Air at up to 10 bar drives this piston either way in a 50.04 mm bore, and magnetic switches outside must sense where it is. Its end faces have to be 25.4 mm apart to give the right stroke; measured inward from each, a 37.5 mm stop ring and a 22 mm sleeve foot sit at 2 mm depth, and a 13.96 mm rod end passes through with a 14 × 1.5 O-ring at the front. It carries two U-cups (50 × 42 × 3.25), a guide strip 7.9 × 1.5 and a split magnet ring 48 × 38 × 3. The rod's other guide lies ahead of the front face, the sleeves clamp the piston with 16 kN, and 12,000 are needed a year.

Length is what this piston lacks. The four ring grooves take 3.5 + 3.2 + 8.1 + 3.5 = 18.3 mm of the 25.4. The lands between them are 1.5, 1 and 1 mm, and each end flange is 1.8 mm.

The guide strip lies behind the magnet, further from the rod's front guide, which steadies the rod a little better. Its groove is 46.9 mm in diameter and holds the 49 mm body about 0.45 mm off the bore. The end flanges are only 48 mm, so air gets under the lips of the U-cups.

6061-T6 bar is light and non-magnetic. The outside, grooves, front seat and bore are turned in one chucking, so the seals run true to the rod.

Each face has a 38.5 mm seat, giving the stop ring room to bulge. At the front, beside the O-ring's gland, 149 mm² carries the clamp: 16,000 / 149 = 107 MPa.

The model, in CadQuery:

```python
"""Piston."""

import cadquery as cq

BORE = 50
STROKE = 200
TRAVEL = STROKE + 0.6  # inside the stroke's +2/0 at every tolerance
BODY_L = 106 + STROKE  # L8, between the mounting faces
CAP_L = 31
EDGE = 0.3
SPIGOT_L = 8
BARREL_L = BODY_L - 2 * CAP_L
BUMPER_D = 37.5
BUMPER_SUNK = 2
BUMPER_PROUD = 1
BUMPER_SEAT_D = BUMPER_D + 1  # room to bulge
PISTON_L = BARREL_L - TRAVEL - 2 * (SPIGOT_L + BUMPER_PROUD)
PISTON_D, PISTON_END_D = 49, 48
CUP_GROOVE_D = 42
CUP_GROOVE_W = 3.5
CUP_LAND = 1.5
GUIDE_GROOVE_D = 46.9
GUIDE_GROOVE_W = 8.1
GUIDE_LAND = 1
MAGNET_ID = 38
MAGNET_GROOVE_W = 3.2
PISTON_END = (PISTON_L - 2 * CUP_GROOVE_W - CUP_LAND - MAGNET_GROOVE_W - GUIDE_GROOVE_W - 2 * GUIDE_LAND) / 2
MAGNET_AT = PISTON_END + CUP_GROOVE_W + CUP_LAND
GUIDE_AT = MAGNET_AT + MAGNET_GROOVE_W + GUIDE_LAND  # as far from the rod's front guide as it can be
PILOT_D = 14
PILOT_GLAND_D = 16.36
PILOT_GLAND_L = 2
ROD_LEAD = 0.5


def turned(*outline):
    """A solid of revolution about z, from its outline of (radius, z)."""
    return cq.Workplane("XZ").polyline(outline).close().revolve(360, (0, 0, 0), (0, 1, 0))


def piston_grooves():
    """Start, width and diameter of the grooves for cup, magnet, guide ring and cup."""
    return [(PISTON_END, CUP_GROOVE_W, CUP_GROOVE_D), (MAGNET_AT, MAGNET_GROOVE_W, MAGNET_ID),
            (GUIDE_AT, GUIDE_GROOVE_W, GUIDE_GROOVE_D), (PISTON_L - PISTON_END - CUP_GROOVE_W, CUP_GROOVE_W, CUP_GROOVE_D)]


def piston_face_outlines():
    """The seat of a bumper in each face, as (radius, z) from its rim in to the bore; the front one has the O-ring's gland."""
    seat, hole, floor = BUMPER_SEAT_D / 2, PILOT_D / 2, BUMPER_SUNK
    recess = [(seat + EDGE, 0), (seat, EDGE), (seat, floor)]
    front = [*recess, (PILOT_GLAND_D / 2, floor), (PILOT_GLAND_D / 2, floor + PILOT_GLAND_L), (hole, floor + PILOT_GLAND_L)]
    return front, [(r, PISTON_L - z) for r, z in (*recess, (hole + EDGE, floor), (hole, floor + EDGE))]


def make_piston():
    """The front face lies on z = 0. The end flanges stand back, so that the air gets under the cups' lips."""
    r, end = PISTON_D / 2, PISTON_END_D / 2
    front, rear = piston_face_outlines()
    piston = turned(*reversed(front), (end - ROD_LEAD, 0), (end, ROD_LEAD), (end, PISTON_END), (r, PISTON_END), (r, PISTON_L - PISTON_END),
                    (end, PISTON_L - PISTON_END), (end, PISTON_L - ROD_LEAD), (end - ROD_LEAD, PISTON_L), *rear)
    for z, width, d in piston_grooves():
        piston = piston.cut(cq.Workplane("XY", origin=(0, 0, z)).circle(BORE / 2).circle(d / 2).extrude(width))
    return piston


result = make_piston()
```
